- Holds a 6,000 rpm spindle and feeds vacuum into its cross hole; 100 a year.
- Datum: lower face, z = 0, on the axis.
- Below: 72 mm seat with a spigot 32 mm, 2 high; M4 threads on a 62 mm circle.
- Bearings 12 × 32 × 10: z 2–12, located; z 42–52, floating under a 1.6 mm wave spring.
- Spindle: 17 mm land, z 17–42; cross hole at z 29.
- Two seals 17 × 26 × 7, one each side of that hole.
- Slinger: 25 mm, z 15–17. Leakage there must drain.
- Cap above: 52 mm bore, seat at z 53.6, M3 screws on a 42 mm circle.
- Hose fittings: G1/8 left for vacuum, M5 rear for leakage.
- Upper bearing 53 N, lower 31 N, turning.
- Sucked-in resist and solvent; seals run hot.
- Lifts out through an 86 mm opening.

Bearing and seal seats must share one axis, so I turn the housing from 6061 bar, then mill the ports. Aluminium also leads the seals' heat away.

The 32 mm bearing seats lie at the ends and the 26 mm seal seats inside them. Between the seals is a ring chamber, 22 mm across and 8 high. Its 4.5 mm outlet starts 0.25 mm below the chamber's floor, so liquid leaves with the air.

Round the slinger runs a gutter of 30 mm diameter. The M5 port opens at its floor, and a 2 mm hole drains the upper bearing's room into it.

Outside, a 52 mm body enters the cap, and its wall leaves 3.5 mm on either side of the M3 threads. The 72 mm flange takes four M4 screws and passes the 86 mm opening. Flats milled 24 mm from the axis seat both fittings.

The part in build123d (millimetres):

```python
"""Spindle housing. Two seals shut the ring chamber, between the bearings, that feeds the hollow spindle. It drains through its outlet to the trap.
What passes a worn seal gathers in the gutter, and leaves the cabinet by the weep port's hose."""

import math
from build123d import *

CLEAR = {3: 3.4, 4: 4.5, 5: 5.5, 6: 6.6}  # clearance holes
G18_D = 9.73
G18_PITCH = 0.907
G18_DEEP = 8
G18_BORE = 4.5
PITCH = {3: 0.5, 4: 0.7, 5: 0.8, 6: 1, G18_D: G18_PITCH, 36: 1.5}
TAP_DRILL = {d: round(d - pitch, 1) for d, pitch in PITCH.items()}
PILOT_PLAY = 0.03  # comes off each spigot
LEAD_IN, EDGE = 0.5, 0.3
BELL_D = 72
FLANGE_T = 8
HOUSING_D, HOUSING_CIRCLE, HOUSING_THREAD = 52, 62, (3, 8)
BEARING_D = 32
BEARING_W = 10
LOWER_BEARING_Z, UPPER_BEARING_Z, ABUTMENT_D = 2, 42, 27
SEAL_D = 26
CHAMBER_D, CHAMBER_H, CHAMBER_Z = 22, 8, 29
OUTLET_Z, OUTLET_DEEP, PORT_FACE, PORT_FACE_D = 27, 9.5, 24, 18  # the outlet's bore begins under the chamber's floor
WEEP_Z = 16
WEEP_GROOVE_W = 3
WEEP_GROOVE_D = 30
WEEP_PORT_Z, WEEP_THREAD, WEEP_DEEP, WEEP_FACE_D = 15, (5, 6), 9.5, 13  # the fitting's bore begins under the gutter's floor
BREATHER_D, BREATHER_Y = 2, 14.8
WAVE_H = 1.6
CAP_CIRCLE = 42
SLINGER_Z = LOWER_BEARING_Z + BEARING_W
CLIP_Z = UPPER_BEARING_Z + BEARING_W
HOUSING_H = CLIP_Z + WAVE_H
UP = (Align.CENTER, Align.CENTER, Align.MIN)
TO_LEFT = Rot(0, -90, 0)
TO_REAR = Rot(-90, 0, 0)
HOUSING_PORT = Pos(-PORT_FACE, 0, OUTLET_Z) * TO_LEFT
WEEP_PORT = Pos(0, PORT_FACE, WEEP_PORT_Z) * TO_REAR


def bolt_circle(d, start=45):
    return [(d / 2 * math.cos(math.radians(start + 90 * k)), d / 2 * math.sin(math.radians(start + 90 * k))) for k in range(4)]


def blind_thread(d, deep):
    """Radius of the tap drill, radius and depth of the thread, and depth drilled."""
    return TAP_DRILL[d] / 2, d / 2, deep, deep + math.ceil(3 * PITCH[d])


def half_section(*points):
    """The half section of a round piece, as (radius, height)."""
    return Face(Wire.make_polygon([(r, 0, z) for r, z in points]))


def land(r, low, high, below=0, above=0, slope=1):
    """One diameter of a turned outline, with a chamfer below and above: negative in a bore, and slope times as long as deep."""
    start = [(r - below, low), (r, low + abs(below) * slope)] if below else [(r, low)]
    finish = [(r, high - abs(above) * slope), (r - above, high)] if above else [(r, high)]
    return start + finish


def turned_section(outside, inside=None):
    return half_section(*outside, *reversed(inside or [(0, outside[0][1]), (0, outside[-1][1])]))


HOUSING_PILOT = (HOUSING_D - PILOT_PLAY) / 2
CHAMBER_FLOOR, CHAMBER_ROOF = CHAMBER_Z - CHAMBER_H / 2, CHAMBER_Z + CHAMBER_H / 2
LOWER_SHOULDER, UPPER_SHOULDER = SLINGER_Z + 0.15, UPPER_BEARING_Z - 0.4  # the upper bearing floats
WEEP_ROOF = WEEP_Z + WEEP_GROOVE_W / 2
HOUSING_OUTSIDE = [*land(BELL_D / 2, 0, FLANGE_T, EDGE, EDGE), *land(HOUSING_PILOT, FLANGE_T, HOUSING_H, 0, LEAD_IN)]
HOUSING_INSIDE = [*land(BEARING_D / 2, 0, LOWER_SHOULDER, -LEAD_IN), *land(ABUTMENT_D / 2, LOWER_SHOULDER, WEEP_ROOF),
                  *land(SEAL_D / 2, WEEP_ROOF, CHAMBER_FLOOR, -EDGE, slope=3),
                  *land(CHAMBER_D / 2, CHAMBER_FLOOR, CHAMBER_ROOF), *land(SEAL_D / 2, CHAMBER_ROOF, UPPER_SHOULDER, 0, -EDGE, slope=3),
                  *land(BEARING_D / 2, UPPER_SHOULDER, HOUSING_H, 0, -LEAD_IN)]

with BuildPart() as housing:
    revolve(turned_section(HOUSING_OUTSIDE, HOUSING_INSIDE), Axis.Z)
    with Locations(HOUSING_PORT):
        Cylinder(PORT_FACE_D / 2, HOUSING_D / 2, align=UP, mode=Mode.SUBTRACT)
        CounterBoreHole(TAP_DRILL[G18_D] / 2, G18_D / 2, G18_DEEP, OUTLET_DEEP)
        Hole(G18_BORE / 2, PORT_FACE)
    with Locations((0, 0, WEEP_Z)):
        Cylinder(WEEP_GROOVE_D / 2, WEEP_GROOVE_W, mode=Mode.SUBTRACT)  # gutter round the slinger
    with Locations(WEEP_PORT):
        Cylinder(WEEP_FACE_D / 2, HOUSING_D / 2, align=UP, mode=Mode.SUBTRACT)
        CounterBoreHole(*blind_thread(*WEEP_THREAD)[:3], WEEP_DEEP)
    with Locations((0, BREATHER_Y, UPPER_SHOULDER)):
        Hole(BREATHER_D / 2, UPPER_SHOULDER - WEEP_Z)  # vents and drains the upper bearing's room
    with Locations(bolt_circle(HOUSING_CIRCLE)):
        Hole(CLEAR[4] / 2)
    with Locations((0, 0, HOUSING_H)), Locations(bolt_circle(CAP_CIRCLE)):
        CounterBoreHole(*blind_thread(*HOUSING_THREAD))

result = housing.part
```
